An air muscle lifts a prosthetic forearm. This part joins the muscle's lower end to the forearm's side wall.

- Datum: the elbow axis; x from the arm's centre plane, y backward, z up.
- Pin: a 4 × 16 mm steel dowel along x, centred at x = 29, y = −15, z = −22. It is pushed in from the wall's side, through a 4.5 mm hole in the wall.
- Muscle end: an 8 mm round head with a cross hole for the pin. It reaches 4.5 mm beyond the pin and swings 90°, from straight up to straight forward, leaning up to 3° toward the wall. On the muscle's side a ferrule, up to 14.6 mm across, starts 6.5 mm from the pin.
- Wall: inner face at x = 38.8, 6 mm thick. M4 × 12 screws come through it at (y, z) = (−10, −33), (0, −44) and (11, −35).
- A 38 mm tube crosses at y = 10, z = 0.
- Pull: 450 N upward with the arm straight, 154 N when bent.
- The screws may be undone for service. Ten arms a year.

The pull acts 9.8 mm off the wall, so it tries to peel the part away as well as slide it up. Three screws in a triangle answer that: the lowest sees only about 90 N from the 4.4 N m of peel. The pull also acts 15.3 mm ahead of the screws' centre and turns the part on the wall with 6.9 N m. With its share of the slide, the front screw then takes about 410 N sideways: 410 N / (5 × 6) = 14 MPa round its insert, which the nylon carries.

The shape is a fork that flows into a foot, with a rounded slot between its cheeks. For ten a year I print it in nylon powder, which needs no tool or awkward set-ups, and ream the pin's hole to 3.95 mm for a press fit.

The slot is 8.8 mm wide for the 8 mm head. Its floor has a 6.5 mm radius round the pin, and it opens upward and forward for the 90° swing. The thinner cheek is 3.6 mm, and the dowel bears on as much of the other: 225 N / (3.6 × 4) = 16 MPa each, which PA12 carries.

The foot is 8 mm thick and takes 6 mm heat-set inserts, because threads cut in nylon would wear with repeated service.

CAD program (CadQuery, mm):

```python
"""Biceps fork."""

import math
import cadquery as cq

CLEARANCE = {3: 3.4, 4: 4.5, 5: 5.5}
PRESS = 0.05
INSERT_D, INSERT_LENGTH = 5, 6

WALL = 6
UPPER_HALF, ELBOW_GAP = 46, 1.2  # between the walls at the elbow: a bush's flange, and 0.3 of end play on each side
FORE_HALF = UPPER_HALF - WALL - ELBOW_GAP
BICEPS_PIN = (29, -15, -22)
BICEPS_PIN_D = 4
FORK_X, FORK_R, FORK_GAP, FORK_WEB = (21, FORE_HALF), 5.5, 8.8, 8
FORK_SCREWS = ((-10, -33), (0, -44), (11, -35))


def belted(a, b):
    """The outline of a belt laid round two circles (y, z, radius)."""
    along = math.atan2(b[1] - a[1], b[0] - a[0])
    lean = math.acos((a[2] - b[2]) / math.dist(a[:2], b[:2]))

    def on(circle, angle):
        u, v, r = circle
        return u + r * math.cos(angle), v + r * math.sin(angle)

    return (
        cq.Workplane("YZ", origin=(FORK_X[0], 0, 0))
        .moveTo(*on(a, along + lean))
        .threePointArc(on(a, along + math.pi), on(a, along - lean))
        .lineTo(*on(b, along - lean))
        .threePointArc(on(b, along), on(b, along + lean))
        .close()
    )


x, y, z = BICEPS_PIN

cheeks = belted((y, z, FORK_R), (*FORK_SCREWS[0], FORK_R + 1)).extrude(FORK_X[1] - FORK_X[0])

web = (
    cq.Workplane("YZ", origin=(FORK_X[1] - FORK_WEB, 0, 0))
    .polyline(FORK_SCREWS)
    .close()
    .offset2D(FORK_R)
    .extrude(FORK_WEB)
)

gap = (
    cq.Workplane("YZ", origin=(x - FORK_GAP / 2, 0, 0))
    .polyline([(y, z), (y + 1, z + 12), (y - 12, z + 12), (y - 12, z - 1)])
    .close()
    .offset2D(6.5)
    .extrude(FORK_GAP)
)

fork = cheeks.union(web).cut(gap)

# The biceps pin's reamed hole
fork = (
    fork.faces(">X")
    .workplane(origin=(0, 0, 0))
    .pushPoints([(y, z)])
    .cskHole(BICEPS_PIN_D - PRESS, BICEPS_PIN_D + 0.5, 90)
)

# Printed holes for heat-set inserts, with room for the screws' tips
fork = (
    fork.faces(">X")
    .workplane(origin=(0, 0, 0))
    .pushPoints(FORK_SCREWS)
    .cboreHole(CLEARANCE[4], INSERT_D, INSERT_LENGTH + 0.5, FORK_WEB)
)

result = fork
```
